Design the foot of a six-axis arm, 300 a year. Datum: centre of the sole, Z up, mm.

- Floor plate: eight M24 bolts at (±275, ±205) and (±205, ±275); 16 mm pins at (±295, 0).
- Reducer carrier on top at Z 150: 330 across, twenty M16 from below on a 270 circle. Its bore is 130 and the O-ring in its face 200 inside; the oil within that ring must drain sideways.
- Cable tube on the axis: 100 outside, 90 bore, shrunk in from Z 128.
- Stop shoe: tongue 23.8 × 10.5, 40° between the middles of its round ends, 210 radius, sliding ±75.5° about −Y, with 12.5° buffers beyond. Drive's peak push: 48 kN. In a crash the striker crushes the shoe, of soft aluminium, with an estimated 130 to 250 kN.
- Connector panel at Y −324, Z 72: M5 on 200 × 84, earth M8 at X 60, Z 30, fittings within 176 × 64.
- Harness clamp, from below, at (0, −180, 105): M6 at X ±33.
- Zero probe from above to (−227, −142, 125).
- M20 eye bolts; M6 earth lug.

Overturning: 20 kN m, 40 in an emergency stop.

The base must be stiff, hollow for the harness and full of seats, so I make it a sand casting with one core, then mill it. The shoe presses the end of its 24 × 10 mm groove with 48,000 / 240 = 200 MPa; that calls for ductile iron rather than cast aluminium. A crash puts 130,000 to 250,000 N on the same 240 mm², or 540 to 1,040 MPa, which is past the yield of ductile iron too. The softer tongue gives first, but the groove's ends may dent: a crash test must prove them, and they are inspected whenever the shoe is renewed.

The foot is 640 mm square and 35 mm thick. If an emergency stop tips it toward a corner, the worst bolt pulls 40 kN m × 339 / 470,600 mm² = 29 kN, which is light for M24. Niches in the four corners give the bolts room, and a 26 mm rib in each ties the foot to the body.

The deck is 30 mm thick under the carrier, which sits in a 4 mm recess that centres it. The shoe's groove runs 216° round it, between the middles of its round ends. One floor pin enters a reamed hole and the other a slot, so their spacing cannot bind. A pocket and a 14 mm gallery in the deck lead the oil out to a plug.

The model, in CadQuery:

```python
"""Base."""

import math
import cadquery as cq

STOCK, DRAFT = 4, 1.5  # machining stock, draft
LEAD_IN = 0.5
SLOT_ROOM = 3  # a pin's slot is so much longer than wide
PITCH = {3: 0.5, 4: 0.7, 5: 0.8, 6: 1, 8: 1.25, 10: 1.5, 12: 1.75, 16: 2, 20: 2.5, 24: 3}
CLEAR = {3: 3.4, 4: 4.5, 5: 5.5, 6: 6.6, 8: 9, 10: 11, 12: 13.5, 16: 17.5, 20: 22, 24: 26}
CARRIER, OUT_PCD, OUT_SCREWS = 330, 270, 20
PILOT = 4  # depth of the recess that centres a carrier
SHOE_R = 210
GROOVE = (24, 10)
SHOE_ARC, SHOE_TRAVEL, SHOE_BUFFER_ARC = 40, 75.5, 12.5
FOOT, FOOT_T, FOOT_R, FOOT_BOLT, FOOT_PIN = 640, 35, 60, (275, 205), 295
BASE_TOP, BASE_D, BASE_DECK = 150, 470, 120  # carrier's seat, top diameter, underside of the deck
NICHE_W, NICHE_R = 190, 250  # bolt niches in the corners
RIB_W, RIB_END = 26, 352  # one in each niche; it ends 8 short of the circle that an eye bolt's ring sweeps
PANEL_Y, PANEL_Z, PANEL, PANEL_WINDOW = -324, 72, (220, 104), (176, 64)  # connector panel
BASE_CLAMP_AT, BASE_CLAMP_PAD = (0, -180, 105), (90, 34)  # under the deck: the harness's lower clamp, level with the connector
TUBE_D, TUBE_BORE, TUBE_Z = 100, 90, 128  # cable tube through A1
SUMP, SUMP_Y, GALLERY_D, DRAIN_Y, DRAIN_Z = (24, 40), 75, 14, 255, 135  # the A1 oil leaves by a pocket under the reducer and a gallery in the deck
A1_GAUGE = (-227, -142)  # the zero notch, under the probe
MIDDLE = [(0, 0)]


def up(x=0, y=0, z=0):
    return cq.Plane((x, y, z), (1, 0, 0), (0, 0, 1))


def down(x=0, y=0, z=0):
    return cq.Plane((x, y, z), (1, 0, 0), (0, 0, -1))


def polar(r, angle, x=0, y=0):
    return x + r * math.cos(math.radians(angle)), y + r * math.sin(math.radians(angle))


def circle_of(pcd, count):
    return [polar(pcd / 2, (k + 0.5) * 360 / count) for k in range(count)]


def corners(w, h):
    return [(-w / 2, -h / 2), (w / 2, -h / 2), (w / 2, h / 2), (-w / 2, h / 2)]


def bore(z, height, d, spots=MIDDLE):
    """Upright cylinders that stand on z."""
    return cq.Workplane(up(z=z)).pushPoints(spots).circle(d / 2).extrude(height)


def turned(plane, spots, line):
    """Round holes with a half profile of (radius, height), from the mouth to the axis."""
    tool = (
        cq.Workplane("XZ")
        .polyline([(0, line[0][1]), *line])
        .close()
        .revolve(360, (0, 0, 0), (0, 1, 0))
        .val()
    )
    at = cq.Location(plane)
    tools = [tool.moved(at * cq.Location((x, y, 0))) for x, y in spots]
    return cq.Workplane(obj=cq.Compound.makeCompound(tools))


def seat(plane, d, depth):
    """An H7 bore with a lead-in."""
    r = d / 2
    return turned(plane, MIDDLE, [(r + LEAD_IN, 0), (r, -LEAD_IN), (r, -depth), (0, -depth)])


def stepped(plane, spots, size, depth, d, full, above=0):
    """Finished holes above the pointed end of the drill that opens them."""
    bottom = full + d / 2 / math.tan(math.radians(70))
    r = size / 2
    return turned(plane, spots, [(r, above), (r, -depth), (d / 2, -depth), (d / 2, -full), (0, -bottom)])


def tap(plane, spots, m, depth, above=0, pitch=0):
    pitch = pitch or PITCH[m]
    return stepped(plane, spots, m, depth, round(m - pitch + 0.01, 1), depth + 2 * pitch, above)


def oblong(w, h, r):
    return cq.Sketch().rect(w, h).vertices().fillet(r)


def pad(plane, outline, height, edge=0):
    """A drafted pad on a level plane."""
    form = cq.Workplane(plane).placeSketch(outline).extrude(height, taper=DRAFT)
    return form.faces(">Z").edges().fillet(edge) if edge else form


FOOT_BOLTS = [spot for a, b in (FOOT_BOLT, FOOT_BOLT[::-1]) for spot in corners(2 * a, 2 * b)]
FOOT_EYES = corners(FOOT - 80, FOOT - 80)
PANEL_FACE = cq.Plane((0, PANEL_Y, PANEL_Z), (1, 0, 0), (0, -1, 0))
CLAMP_HOLES = [(-33, 0), (33, 0)]


def base_skin():
    niche = (
        cq.Workplane("XY")
        .center((NICHE_R + FOOT + NICHE_W / 2) / 2, 0)
        .slot2D(FOOT + NICHE_W / 2 - NICHE_R, NICHE_W)
        .extrude(130, taper=DRAFT)
        .faces(">Z")
        .edges()
        .fillet(8)
        .rotate((0, 0, 0), (1, 0, 0), 180)
        .translate((0, 0, FOOT_T + 130))
        .cut(pad(up(z=FOOT_T - 1), oblong(2 * RIB_END, RIB_W, 10), 135))
    )
    top = oblong(BASE_D, BASE_D, BASE_D / 2 - 8)
    skin = (
        cq.Workplane(up(z=FOOT_T))
        .placeSketch(
            oblong(FOOT - 30, FOOT - 30, FOOT_R + 30),
            top.moved(cq.Location((0, 0, BASE_TOP + PILOT + STOCK - FOOT_T))),
        )
        .loft(ruled=True)
    )
    for angle in (45, 135, 225, 315):
        skin = skin.cut(niche.rotate((0, 0, 0), (0, 0, 1), angle))
    return (
        skin.union(pad(up(z=-STOCK), oblong(FOOT, FOOT, FOOT_R), FOOT_T + STOCK, 6))
        .union(pad(up(0, PANEL_Y + 49, -STOCK), oblong(PANEL[0] + 20, 110, 8), PANEL_Z + PANEL[1] / 2 + 12, 6))
        .union(pad(up(0, DRAIN_Y - 20, DRAIN_Z - 25), oblong(36, 44, 6), 41, 3))  # boss of the oil drain
    )


def base_core():
    """The room under the deck, with the panel's window"""
    room = (
        cq.Workplane(up(z=-STOCK))
        .placeSketch(
            oblong(452, 452, 130),
            oblong(410, 410, 160).moved(cq.Location((0, 0, BASE_DECK))),
        )
        .loft(ruled=True)
        .faces(">Z")
        .edges()
        .fillet(12)
        .rotate((0, 0, 0), (0, 0, 1), 45)
    )
    window = (
        cq.Workplane("XZ", origin=(0, -180, PANEL_Z))
        .placeSketch(oblong(*PANEL_WINDOW, 12))
        .extrude(-PANEL_Y - 180 + 20)
    )
    clamp_pad = (
        pad(up(), oblong(*BASE_CLAMP_PAD, 8), BASE_DECK - BASE_CLAMP_AT[2] + STOCK - 1, 2)
        .rotate((0, 0, 0), (1, 0, 0), 180)
        .translate((*BASE_CLAMP_AT[:2], BASE_DECK))
    )
    return room.union(window).cut(clamp_pad)


body = base_skin().cut(base_core())

# sole and top
body = body.cut(cq.Workplane(up(z=-STOCK - 4)).rect(FOOT + 10, FOOT + 30).extrude(STOCK + 4))
body = body.cut(cq.Workplane(up(z=BASE_TOP + PILOT)).rect(BASE_D + 30, BASE_D + 30).extrude(STOCK + 4))

# drains; they also hold it on the mill
body = body.cut(bore(BASE_TOP + PILOT + STOCK - 48, 48, CLEAR[6], circle_of(360, 4)))

# eye bolts and foot bolts
body = (
    body.cut(bore(-5, FOOT_T + 2, 20, FOOT_EYES))
    .cut(bore(FOOT_T - 3, 4, 44, FOOT_EYES))
    .cut(bore(-0.5, FOOT_T - 2.5, CLEAR[24], FOOT_BOLTS))
    .cut(bore(FOOT_T - 3, 4, 54, FOOT_BOLTS))
)

# locating pin and pin slot
pin_slot = (
    cq.Workplane("XY")
    .center(FOOT_PIN, 0)
    .slot2D(16 + SLOT_ROOM, 16)
    .extrude(20)
)
slot_lead_in = (
    cq.Workplane("XY")
    .center(FOOT_PIN, 0)
    .slot2D(16 + SLOT_ROOM + 2 * LEAD_IN, 16 + 2 * LEAD_IN)
    .extrude(LEAD_IN, taper=45)
)
body = body.cut(stepped(down(), [(-FOOT_PIN, 0)], 16, 20, 15.5, 22)).cut(pin_slot).cut(slot_lead_in)

# carrier's seat and screws
body = (
    body.cut(bore(BASE_DECK - STOCK - 1, STOCK + 1, OUT_PCD + 36))
    .cut(bore(BASE_DECK, BASE_TOP - BASE_DECK + 1, CLEAR[16], circle_of(OUT_PCD, OUT_SCREWS)))
    .cut(seat(up(z=BASE_TOP + PILOT), CARRIER, PILOT))
)

# stop groove, a round-ended band with its middle on -Y
width, depth = GROOVE
end = SHOE_ARC / 2 + SHOE_TRAVEL + SHOE_BUFFER_ARC
outer, inner = SHOE_R + width / 2, SHOE_R - width / 2
groove = (
    cq.Workplane(cq.Plane((0, 0, BASE_TOP + PILOT), (0, -1, 0), (0, 0, 1)))
    .moveTo(*polar(outer, -end))
    .threePointArc((outer, 0), polar(outer, end))
    .threePointArc(polar(width / 2, end + 90, *polar(SHOE_R, end)), polar(inner, end))
    .threePointArc((inner, 0), polar(inner, -end))
    .threePointArc(polar(width / 2, -end - 90, *polar(SHOE_R, -end)), polar(outer, -end))
    .close()
    .extrude(-depth)
)
body = body.cut(groove)

# cable way and tube seat
body = body.cut(bore(BASE_DECK - 1, BASE_TOP - BASE_DECK + 1, TUBE_BORE))
body = body.cut(seat(up(z=BASE_TOP), TUBE_D, BASE_TOP - TUBE_Z))

# sump, oil way and oil plug
sump = (
    cq.Workplane(up(0, SUMP_Y, BASE_TOP))
    .placeSketch(oblong(*SUMP, 7))
    .extrude(-(BASE_TOP - DRAIN_Z + GALLERY_D / 2 + 1))
)
gallery = (
    cq.Workplane("XZ", origin=(0, DRAIN_Y - 16, DRAIN_Z))
    .circle(GALLERY_D / 2)
    .extrude(DRAIN_Y - SUMP_Y - SUMP[1] / 2 + 2 - 16)
)
plug_face = cq.Plane((0, DRAIN_Y, DRAIN_Z), (1, 0, 0), (0, 1, 0))
body = body.cut(sump).cut(gallery).cut(tap(plug_face, MIDDLE, 16, 14, above=2, pitch=1.5))

# panel face, panel screws and earth screw
body = (
    body.cut(cq.Workplane(PANEL_FACE).rect(PANEL[0] + 30, 160).extrude(STOCK + 4))
    .cut(tap(PANEL_FACE, corners(PANEL[0] - 20, PANEL[1] - 20), 5, 10))
    .cut(tap(PANEL_FACE, [(60, -42)], 8, 15))
)

# earth lug and hose clamp, under the deck
clamp_seat = (
    cq.Workplane(up(BASE_CLAMP_AT[0], BASE_CLAMP_AT[1], BASE_CLAMP_AT[2] - 4))
    .placeSketch(oblong(96, 40, 10))
    .extrude(4)
)
body = (
    body.cut(tap(down(30, -85, BASE_DECK), MIDDLE, 6, 10))
    .cut(clamp_seat)
    .cut(tap(down(*BASE_CLAMP_AT), CLAMP_HOLES, 6, 15))
)

# zero notch
body = body.cut(bore(125, 18, 18, [A1_GAUGE]))
body = body.cut(turned(up(z=125), [A1_GAUGE], [(3, 0), (3, -2), (0, -2 - 3 / math.tan(math.radians(70)))]))

result = body
```
